This piston draws water into a trim cylinder and pushes it out again, to make a model submarine heavier or lighter while dived. The cylinder's bore is 100 mm, hard and polished. Its end stops are 345 apart and the piston must travel 300 between them, touching both.

Fresh water at up to 2 bar stands on one face; the other is dry. Measured from the bore's axis and the dry face:
- a lead screw on the axis, ending in 21 mm of M8 thread, pushes and pulls, and puts 2.2 N m of twist on the piston;
- two 10 mm guide rods, opposite each other at radius 41, take that twist and travel with the piston;
- a 6 × 6 magnet at radius 43, 45° round from one rod and centred 9 deep, works the limit switches.

No water may pass. We need two a year.

Stops 345 apart and 300 of travel leave exactly 45 mm of length. Everything has to share it, so I work from the wet face inward.

Two 5.33 mm O-rings come first, in grooves 91 across. That squeezes them by 0.83, or 16%. Behind them a PTFE strip in a 10 mm groove carries the piston, whose 99 mm body stays 0.5 clear of the polished bore.

All holes are blind from the dry face, so none can leak. The M8 core hole stops 19.5 short of the water. The rods go in only 20: their holes reach further out than the bottoms of the O-ring grooves, and end 3.9 short of the nearer one. Each rod takes 2.2/0.082 = 27 N. Rods, screw and magnet are bonded.

Water pushes with 0.2 × 7854 = 1.57 kN, little for a solid 6061 piece. It is round throughout, so it is turned, then drilled.

The part in FreeCAD (millimetres):

```python
"""Piston, standing on its wet face: z is 0 there and 45 at the dry face."""

import math
import FreeCAD as App
import Part
from FreeCAD import Vector

TANK_BORE = 100
PISTON_L = 45
GUIDE_R = 41
MAGNET_R = 43
PISTON_RING = (91, 5.33)
PISTON_RING_Z = (8, 18)
MAGNET_SINK = 12
GUIDE_D = 10
GUIDE_SINK = 20
PISTON_THREAD_L = 23
WEAR_BAND, WEAR_BAND_Z = (97, 10), 29  # root and width of its groove
MAGNET_SEAT_D = 6.1
PITCH = {3: 0.5, 4: 0.7, 5: 0.8, 6: 1, 8: 1.25, 10: 1.5, 12: 1.75, 16: 2}


def sin(angle):
    return math.sin(math.radians(angle))


def cos(angle):
    return math.cos(math.radians(angle))


def polar(r, angle):
    return r * cos(angle), r * sin(angle)


def circle(d, count, z=0, start=0):
    return [Vector(*polar(d / 2, start + 360 * k / count), z) for k in range(count)]


PISTON_MAGNET = Vector(*polar(MAGNET_R, 135), PISTON_L)
GUIDES = circle(2 * GUIDE_R, 2, 0, 90)


def raised(places, z):
    return [place + Vector(0, 0, z) for place in places]


def outline(*corners):
    """The half section of a round piece through corners (diameter, z), each with its chamfer if it has one."""
    spots, points = [Vector(corner[0] / 2, 0, corner[1]) for corner in corners], []
    for k, (corner, spot) in enumerate(zip(corners, spots)):
        neighbours = (spots[k - 1], spots[(k + 1) % len(spots)])
        points += [spot + (other - spot).normalize() * corner[2] for other in neighbours] if len(corner) > 2 else [spot]
    return Part.Face(Part.makePolygon(points + points[:1]))


def revolved(section):
    return section.revolve(Vector(0, 0, 0), Vector(0, 0, 1), 360)


def groove_half(ring):
    return round(0.59 * ring[1], 1)


def ring_groove(ring, z):
    """The outside groove of an O-ring (bore, cord)."""
    (bore, cord), half = ring, groove_half(ring)
    return revolved(outline((bore, z - half), (bore + 2 * cord, z - half), (bore + 2 * cord, z + half), (bore, z + half)))


def drilled(places, d, depth):
    return [Part.makeCylinder(d / 2, depth, place, Vector(0, 0, -1)) for place in places]


def tapped(places, d, depth):
    """A blind thread, with its core hole two pitches deeper."""
    return drilled(places, d, depth) + drilled(places, round(d - PITCH[d], 1), depth + 2 * PITCH[d])


d, root, low, high = TANK_BORE - 1, WEAR_BAND[0], WEAR_BAND_Z, WEAR_BAND_Z + WEAR_BAND[1]
piston = revolved(outline((0, 0), (d, 0, 1), (d, low), (root, low), (root, high), (d, high), (d, PISTON_L, 1), (0, PISTON_L)))

cuts = [ring_groove(PISTON_RING, z) for z in PISTON_RING_Z]
cuts += tapped([Vector(0, 0, PISTON_L)], 8, PISTON_THREAD_L)
cuts += drilled(raised(GUIDES, PISTON_L), GUIDE_D + 0.1, GUIDE_SINK)
cuts += drilled([PISTON_MAGNET], MAGNET_SEAT_D, MAGNET_SINK)
for tool in cuts:
    piston = piston.cut(tool)

result = piston.removeSplitter()
Part.show(result)
```
